On a chair cart, one side of the load bay is fixed and the other moves to suit the chairs' width. This is the moving side. The chairs' feet stand on it.

- It lies on two level ledges, front and rear, held by an M6 bolt from below at each, 859 mm apart. The welded frame may be 3 mm longer or shorter.
- From the fixed side's inner face, the bolts can stand anywhere from 299 to 369 and from 383 to 453 mm.
- Bays of any width from 340 to 460 mm are wanted, measured from that same face.
- Wing nuts on 14 mm washers go on top; fingers need 20 mm round each axis.
- Clear, flat ledge beyond the bolts: 25 mm at the front, 18 mm at the rear.
- Feet are up to 22 mm across and must not slide off outward.

Load: 245 N spread along it, sag under 4 mm; no yield at 367 N. 2,000 a year.

The bolts have a 14 mm gap in their travel, and the bay may not. With a hole 22 mm inside the upright's inner face, the bays run from 321 to 391 and from 405 to 475 mm. A second hole 15 mm further in shifts the lower range to 336 to 406 and closes the gap.

The section is an angle of 3 mm S235, laser-cut and bent: a 30 mm ledge for the feet and a 25 mm upright that keeps them in. It sags 5 × 245 × 859³ / (384 × 210,000 × 5,040) = 1.9 mm, at about 76 MPa.

The second holes lie beyond the ledge's edge, so at each end it runs out into a rounded ear of 10 mm radius. The front holes are 12 mm long and take up the frame's 3 mm either way; the rear ones are round and locate the beam. It ends 17 mm past each bolt, just short of the rear ledge's bend. It is powder-coated.

CAD program (CadQuery, mm):

```python
"""Beam.

x runs along it from front to rear, from midway between the bolts; y runs from the upright's
outer face toward the cart's fixed side; z runs up from the ledges that it lies on.
"""

import cadquery as cq

LENGTH = 975  # of the cart's frame, which sets the bolts' places
T = 3  # the beam's sheet
REAR_T = 4  # the frame's sheet at the rear
FINGER_ROOM = 22  # from a wing nut's axis to the walls beside it
INNER_SLOT = REAR_T + FINGER_ROOM  # rear bolt, from the back of the rear ledge's wall
FRONT_SLOT = 50  # front bolt, from the frame's front face
SOCKET_D = 36  # the handle's sockets, which stand behind that wall
SOCKET_IN = REAR_T + SOCKET_D / 2  # their axes, from the frame's rear face
BEAM_W, BEAM_H, BEAM_CORNER = 30, 25, 2
BEAM_HOLE_IN, BEAM_END = T + FINGER_ROOM, 17  # its first holes, from the upright's outer face and from the ends
BEAM_HOLE_STEP = 15  # to the second holes, which give the widths that the gap in the bolts' travel leaves out
EAR_R = 10  # the ledge runs out round the holes
BEAM_SLOT_L = 12  # the front holes are long, for 3 mm either way in the welded frame's length
M6_CLEAR = 6.6
LEG_Y = LENGTH / 2 - SOCKET_IN
INNER_Y = LEG_Y - SOCKET_D / 2
BOLT_Y = (FRONT_SLOT - LENGTH / 2, INNER_Y - INNER_SLOT)
BOLT_PITCH = BOLT_Y[1] - BOLT_Y[0]
BEAM_L = BOLT_PITCH + 2 * BEAM_END
BEAM_FRONT_HOLES, BEAM_REAR_HOLES = [[(side * BOLT_PITCH / 2, BEAM_HOLE_IN + step) for step in (0, BEAM_HOLE_STEP)] for side in (-1, 1)]


def bent_section(t, length, ledge, height):
    """Sheet bent along x: a ledge toward +y and a wall."""
    return (
        cq.Workplane("YZ")
        .polyline([(0, 0), (ledge, 0), (ledge, t), (t, t), (t, height), (0, height)])
        .close()
        .extrude(length / 2, both=True)
        .edges("|X")
        .edges(cq.selectors.NearestToPointSelector((0, t, t)))
        .fillet(t)
        .edges("|X")
        .edges(cq.selectors.NearestToPointSelector((0, 0, 0)))
        .fillet(2 * t)
    )


ears = (
    cq.Workplane("XY")
    .pushPoints([(side * BOLT_PITCH / 2, BEAM_HOLE_IN + BEAM_HOLE_STEP / 2) for side in (-1, 1)])
    .slot2D(BEAM_HOLE_STEP + 2 * EAR_R, 2 * EAR_R, 90)
    .extrude(T)
)
beam = bent_section(T, BEAM_L, BEAM_W, BEAM_H).union(ears)

corners = beam.edges("|Z").edges(
    cq.selectors.BoxSelector((-BEAM_L, BEAM_W - T, -T), (BEAM_L, BEAM_W + T, 2 * T))
)
beam = beam.edges("|Y").edges(">Z").add(corners).fillet(BEAM_CORNER)

holes = (
    cq.Workplane("XY")
    .pushPoints(BEAM_FRONT_HOLES)
    .slot2D(BEAM_SLOT_L, M6_CLEAR)
    .pushPoints(BEAM_REAR_HOLES)
    .circle(M6_CLEAR / 2)
    .extrude(T)
)

result = beam.cut(holes)
```
